Neutral and earth cables of up to 35 mm², about 8 mm across, leave a distribution box straight from its copper bars, each held by a terminal that hangs on an undrilled bar 12 mm high and 10 mm thick with 0.5 mm edge radii. An M6 screw on the bar's centre line, tightened to 3 N m or about 3 / (0.2 x 0.006) = 2,500 N, drives a pressure plate 13.4 mm wide, 16 mm long and 3 mm thick against the cable; the terminal must take the reaction, stop the plate from turning, and not lift off once tight. There are 22 mm free behind the bar, and terminals sit 38 mm apart along it; 8,000 are needed a year, for dry air at -25 to +40 °C.

Because the bar has no holes, the terminal is a stirrup whose two cheeks hook behind it. It is stamped and bent from 4 mm cold-forming strip (S355MC; plain S355 may crack at the 3.2 mm inner bends), which suits 8,000 a year, then tapped, case-hardened and zinc-plated.

The cheeks stand 14 mm apart, so the plate has 0.3 mm of play each side and cannot turn. The crown lies 14.5 mm from the bar. Its 3.2 mm inner bends stop the raised plate early, which still leaves about 9.6 mm for the cable.

The load passes beside the bar, so the cheeks bend. Each carries 1,250 N at 14.25 mm from the middle of its 13.5 x 4 mm spine: 1,250 x 14.25 / 121.5 + 1,250 / 54 = 170 MPa, under half of the steel's 355 MPa.

A 1.5 mm lip on each toe reaches under the bar's lower edge and stops the tightened terminal from lifting off. The mouth over the lip is 10.3 mm, so the 10 mm bar still passes.

The part in CadQuery (millimetres):

```python
"""Outgoing terminal."""

import cadquery as cq

BAR_W = 12
BAR_T = 10
BAR_EDGE_R = 0.5
TOE_LIP, HOOK_GAP = 1.5, 1.8

inside, clear, t, bend_r = 14, 14.5, 4, 3.2
thread, tip, spine, toe = 6, -12, 21, 9

top, back, r = clear + t, -BAR_T - toe, t / 2
throat, lip_root, bevel = BAR_W / 2 - BAR_EDGE_R + r, -BAR_W / 2 - BAR_EDGE_R, 1.7 * t


def arch(width, height, bend):
    """A block from the toes up to a height, with its upper edges rounded along Y."""
    return (
        cq.Workplane("XZ", origin=(0, spine, 0))
        .moveTo(0, (height + back) / 2)
        .rect(width, height - back)
        .extrude(spine - tip)
        .edges("|Y and >Z")
        .fillet(bend)
    )


def round_corners(body, corners, radius):
    """Rounds the edges along X that stand on the given corners in Y and Z."""
    return (
        body.edges("|X")
        .filter(lambda e: any((e.Center() - cq.Vector(0, *corner)).Length < 0.01 for corner in corners))
        .fillet(radius)
    )


# A lip on a terminal's toe reaches under the bar's lower edge
lip = [(lip_root, -BAR_T), (lip_root - TOE_LIP / 2, TOE_LIP - BAR_T)]
mouth = [(tip, top + t), (tip, HOOK_GAP), (throat, HOOK_GAP), (throat, -BAR_T)]
rim = [
    (tip, TOE_LIP - BAR_T),
    (tip, back + t),
    (0, back),
    (spine - bevel, back),
    (spine, back + bevel),
    (spine, top + t),
]
cheek = (
    cq.Workplane("YZ", origin=(-inside, 0, 0))
    .polyline(mouth + lip + rim)
    .close()
    .extrude(2 * inside)
)
cheek = round_corners(cheek, lip, r / 2)
cheek = round_corners(cheek, mouth + rim, r)

stirrup = (
    arch(inside + 2 * t, top, bend_r + t)
    .cut(arch(inside, clear, bend_r))
    .intersect(cheek)
    .cut(cq.Workplane("XY").circle(thread / 2).extrude(top + t))
)

result = stirrup
```
